- Side wall of a fixed bay that hangs in a steel frame and holds a drawer of electronics. Two a bay, 300 a year.
- Datum: z 0 is the underside of the bay floor, y 0 the back face of the front cheek.
- Floor and cheek are polypropylene. Floor: 8 thick, with a rebate 12 wide along its edge whose bottom is at z 5; it ends at y 450. The cheek has a rebate 12 wide and 3 deep, to y -3. The wall is joined to both.
- Hangs from a frame rail alongside, which has M5 threads at y 90 and 390, z 109.5.
- A 25 mm square cross rail passes through the wall's line from y 23 to 48, z 97 to 122. The welded frame may be a few millimetres out.
- A head board lies at z 122, above everything.
- With the 8 kg drawer pulled out 300 mm, the front screw carries about 65 N down and the rear one 26 N up.
- Indoors, some damp.

Floor and cheek are joined to this wall along their rebates, so I make it of the same weldable polypropylene, 12 mm thick, routed from sheet in one set-up.

It runs from y -3 to 450 and from z 5 to 121. Bottom and front edges therefore sit in the rebates, which locate them for welding, and the top stays 1 mm under the head board.

The cross rail needs a notch open at the top: 31 wide, from y 20 to 51, and down to z 93. That leaves 3 mm at each side and 4 below for the frame's error. The wall is still 88 mm high under the notch.

Two 5.5 holes take the M5 screws. At 65 N the front hole bears 65 / (5.5 × 12) = 1 MPa, which polypropylene holds without creeping noticeably.

CAD program (FreeCAD, mm):

```python
"""Bay side."""

import FreeCAD as App
import Part
from FreeCAD import Vector

CLEAR = {3: 3.4, 4: 4.5, 5: 5.5, 6: 6.6, 8: 9, 12: 12.5, 16: 16.5, 20: 20.5, 25: 25.5, 30: 30.5}
RIGHT = Vector(1, 0, 0)
PP = 12
THIN_PP = 8
REBATE = 3  # depth of the rebates and grooves that locate the PP panels for welding
HEAD_Z = (1302, 773)  # undersides of the head boards
TUBE = 25
FRONT_POST_Y = 185.5
BAY_RAIL_Z = HEAD_Z[0] - TUBE / 2
NOTCH_PLAY, NOTCH_R = 3, 5  # where a panel passes a tube
BAY_Y = 138
BAY_Z = 1180
BAY_H = HEAD_Z[0] - 1 - BAY_Z
BAY_L = 450
BAY_SCREW_Y = (90, 390)
WALL_FOOT = THIN_PP - REBATE


def block(x, y, z):
    """A box between the pairs x, y and z."""
    return Part.makeBox(x[1] - x[0], y[1] - y[0], z[1] - z[0], Vector(x[0], y[0], z[0]))


def span(size, centre=0):
    return centre - size / 2, centre + size / 2


side = block(span(PP), (-REBATE, BAY_L), (WALL_FOOT, BAY_H))

notch = block(
    span(PP),
    span(TUBE + 2 * NOTCH_PLAY, FRONT_POST_Y - BAY_Y - PP),
    span(2 * (TUBE + NOTCH_PLAY), BAY_H),
)
notch = notch.makeFillet(NOTCH_R, [e for e in notch.Edges if e.BoundBox.XLength > PP / 2])

holes = [
    Part.makeCylinder(CLEAR[5] / 2, PP, Vector(-PP / 2, y, BAY_RAIL_Z - BAY_Z), RIGHT)
    for y in BAY_SCREW_Y
]

result = side.cut([notch] + holes).removeSplitter()
Part.show(result)
```
